Mechanics reach the fuel inlets at the front of a tank through an opening in an aircraft's belly. The cover for it must also let fresh air into the tank bay.

- Datum: the opening's centre, x across, y aft.
- The opening measures 246.4 mm across and 88.4 mm along, with rounded corners.
- The cover lies flush with a 2 mm skin. The belly is curved: its inside rises by about 7 mm from the centreline to 122 mm out, and also toward the rear.
- A seat inside the opening carries the cover's rim for 4 mm all round, and widens to pads of 16 x 16 mm under the cover's corners. The pads have pilot holes for 3.5 mm tapping screws at x = ±114, y = ±35.
- Free area for air: at least 45 cm², all of it between the seat's rims.
- Suction or pressure of about 20 N in flight; spray from below, and perhaps drops of jet fuel.
- It is taken off for inspection, with a screwdriver.

One for each aircraft, 40 a year.

Air is the cover's second job, and it sets the pattern. Ten slots, five on each side of the centreline, are 10 mm wide and 52 mm long: 10 x 10 x 52 = 5,200 mm², or 5,100 with their rounded corners, above the 45 cm² asked for. They run fore and aft, with 8 mm bars between them on each side, and leave 17 mm of solid cover ahead and behind.

The plate is 2 mm thick, so that it lies flush with the skin on the same seat. It measures 244 x 86 mm, which leaves a 1.2 mm seam all round.

I print it in PA12. The belly's double curve and the slots then come in one step, and the nylon stands jet fuel. A flat sheet would have to be forced down at its corners.

Four 3.9 mm holes stand square to the curved surface, 8 mm in from the edges. With 20 N over the whole cover, four small screws are ample.

The part in FreeCAD (millimetres):

```python
"""Sump hatch, drawn in the frame of the aircraft's body: the opening's centre is at x = 0, y = 302, where the belly's inside lies at about z = -79. z points up, so the cover's outside faces down."""

import math
import FreeCAD as App
import Part
from FreeCAD import Vector

AFT = Vector(0, 1, 0)
SIDES = (1, -1)


def spread(a, b, steps):
    return [a + (b - a) * k / steps for k in range(steps + 1)]


TRIM_R = 3.2  # corners of routed openings
TAPPING_CLEAR = 3.9
SKIN = 2
NOSE_TIP_Y, NOSE_Y, FIREWALL_Y, ROOT_X, JOINT_X = -1180, -1093, 770, 335, 1070
CHINE = [(NOSE_Y, 117), (-1000, 148), (-880, 181), (-720, 219), (-570, 252), (-420, 281), (-260, 304), (-110, 321), (-33, ROOT_X), (20, 358), (60, 388)]  # y, half width
HULL = [  # y, half width, height above and depth below the parting
    (NOSE_Y, 117, 74, 69), (-1000, 148, 103, 85), (-880, 181, 138, 98), (-720, 219, 181, 109), (-570, 252, 214, 113),
    (-420, 281, 241, 114), (-260, 304, 264, 111), (-110, 316, 280, 106), (80, 300, 294, 95), (250, 256, 299, 83),
    (420, 197, 296, 68), (600, 134, 282, 51), (FIREWALL_Y, 82, 265, 34), (900, 66, 256, 22), (1040, 64, 250, 14)]
CENTRE_WING = [  # x, leading edge, trailing edge, height above and depth below the parting
    (0, None, 900, 24, 10), (130, None, 897, 34, 16), (240, None, 936, 50, 23), (ROOT_X, -33, 1018, 58, 26),
    (367, 33, 1046, 59, 27), (420, 84, 1068, 59, 27), (490, 116, 1028, 59, 27), (580, 132, 936, 58, 26),
    (700, 134, 830, 57, 25), (820, 119, 744, 56, 24), (945, 84, 666, 55, 23), (JOINT_X, 32, 596, 54, 22)]
FULLNESS, BLEND = 0.4, 1.6  # of the belly, and how far it flows into the wing
STERN_Y, STERN_WEDGE = 300, 0.08  # the wing root keeps its depth toward the firewall
HULL_ZONE = (250, 490, 4)  # from, to, steps
VENT_W, VENTS = 10, (spread(36, 108, 4), (276, 328))  # x and y: air comes in ahead of the main tank
SUMP_HATCH = (-122, 122, 259, 345)  # x from, x to, y from, y to; it reaches the main tank's inlets and their hoses
SEAT_SCREW = 8


def flipped(v):
    return Vector(-v.x, v.y, v.z)


def curve(rows, t, k):
    """Column k of a table at t in its first column, on a smooth curve through the rows."""
    ts = [row[0] for row in rows]
    i = min(max(sum(start <= t for start in ts) - 1, 0), len(rows) - 2)
    t = min(max(t, ts[0]), ts[-1])

    def rate(j):
        return (rows[j + 1][k] - rows[j][k]) / (ts[j + 1] - ts[j])

    def slope(j):
        if j in (0, len(rows) - 1):
            return rate(min(j, len(rows) - 2))
        before, after = ts[j] - ts[j - 1], ts[j + 1] - ts[j]
        return (rate(j - 1) * after + rate(j) * before) / (before + after)

    h = ts[i + 1] - ts[i]
    u = (t - ts[i]) / h
    return (1 + 2 * u) * (1 - u) ** 2 * rows[i][k] + u * (1 - u) ** 2 * h * slope(i) + u * u * (3 - 2 * u) * rows[i + 1][k] + u * u * (u - 1) * h * slope(i + 1)


def spline(points):
    line = Part.BSplineCurve()
    line.interpolate(Points=points, Parameters=[float(k) for k in range(len(points))])
    return line.toShape()


def window(x0, x1, y0, y1):
    """An upright block with rounded corners, from well below the belly up to the parting."""
    depth = 400
    block = Part.makeBox(x1 - x0, y1 - y0, depth, Vector(x0, y0, -depth))
    return block.makeFillet(TRIM_R, [e for e in block.Edges if abs(e.Length - depth) < 0.001])


def foil(u):
    """The NACA four-digit thickness, 1 at its deepest."""
    return 10 * (0.2969 * math.sqrt(u) - 0.126 * u - 0.3516 * u ** 2 + 0.2843 * u ** 3 - 0.1036 * u ** 4)


def trailing(x):
    return curve(CENTRE_WING, abs(x), 2)


def height(x, y, lead):
    """How far the skin stands from the parting: the hull's arch and the wing's section, blended."""
    u = max(y - lead, 0) / (trailing(x) - lead)
    wing = curve(CENTRE_WING, x, 4) * foil(u)
    wing += STERN_WEDGE * (trailing(x) - y) * (max(1 - (x / ROOT_X) ** 2, 0) * min(max(y - STERN_Y, 0) / (FIREWALL_Y - STERN_Y), 1)) ** 2
    q = (x / curve(HULL, y, 1)) ** 2
    arch_left = 1 - (1 - FULLNESS) * q - FULLNESS * q * q
    blend = BLEND * (wing / 50) ** 2 * (1 - x / JOINT_X) * (1 + max(y - STERN_Y, 0) / 110 * max(1 - x / ROOT_X, 0) ** 2)
    hull = curve(HULL, y, 3)
    return math.sqrt(wing ** 2 + hull ** 2 * (arch_left + math.hypot(arch_left, blend)) / 2) + 2 * min(wing, 0)


LEADING = [(0, NOSE_TIP_Y)] + [(curve(CHINE, y, 1), y) for y in spread(CHINE[0][0], CHINE[-1][0], 115)]


def arch(y):
    """The belly's section at y, in points evenly spaced along it."""
    half = curve(CHINE, y, 1)
    xs = [half * math.sin(a) for a in spread(0, math.pi / 2, 200)]
    fine = [Vector(x, y, -height(x, y, curve(LEADING, x, 1))) for x in xs]
    run = [0]
    for a, b in zip(fine, fine[1:]):
        run.append(run[-1] + (b - a).Length)
    points = []
    for s in spread(0, run[-1], 20)[:-1]:
        i = sum(r <= s for r in run) - 1
        points.append(fine[i] + (fine[i + 1] - fine[i]) * ((s - run[i]) / (run[i + 1] - run[i])))
    points.append(fine[-1])
    return [flipped(p) for p in points[:0:-1]] + points


def stood_off(line, neighbour, wall):
    """A section moved outward in its own plane, so that the skin is `wall` thick."""
    points = []
    for k, point in enumerate(line):
        along = line[min(k + 1, len(line) - 1)] - line[max(k - 1, 0)]
        flat = AFT.cross(along).normalize()
        step = neighbour[k] - point
        points.append(point + flat * (math.hypot(1, step.dot(flat) / step.dot(AFT)) * wall))
    return points


def section(y):
    """The skin's closed outline at y."""
    a = arch(y)
    b = stood_off(a, arch(y - 1), SKIN)

    def rim(p, q):
        return Part.makePolygon([p, (p + q) * 0.5, q]).Edges

    return Part.Wire([spline(a), *rim(a[-1], b[-1]), spline(b), *rim(a[0], b[0])])


hull_shell = Part.makeLoft([section(y) for y in spread(*HULL_ZONE)], True, False, False, 8)
x0, x1, y0, y1 = SUMP_HATCH
hatch = hull_shell.common(window(x0, x1, y0, y1))

# The inside face of the skin
lining = max((f for f in hatch.Faces if isinstance(f.Surface, Part.BSplineSurface)), key=lambda f: f.CenterOfMass.z)


def belly_screw(x, y):
    """A screw's hole, square to the skin."""
    upright = Part.makeLine(Vector(x, y, -400), Vector(x, y, 0))
    point = max((v.Point for v in hatch.common(upright).Vertexes), key=lambda p: p.z)
    normal = lining.normalAt(*lining.Surface.parameter(point))
    if normal.z > 0:
        normal = normal * -1
    return Part.makeCylinder(TAPPING_CLEAR / 2, 6, point + normal * (SKIN + 0.05 + 2), normal * -1)


xs, ys = VENTS
vents = [window(x - VENT_W / 2, x + VENT_W / 2, *ys) for x in (hand * x for x in xs for hand in SIDES)]
screws = [belly_screw(x, y) for x in (x0 + SEAT_SCREW, x1 - SEAT_SCREW) for y in (y0 + SEAT_SCREW, y1 - SEAT_SCREW)]

result = hatch.cut(vents + screws)
Part.show(result)
```
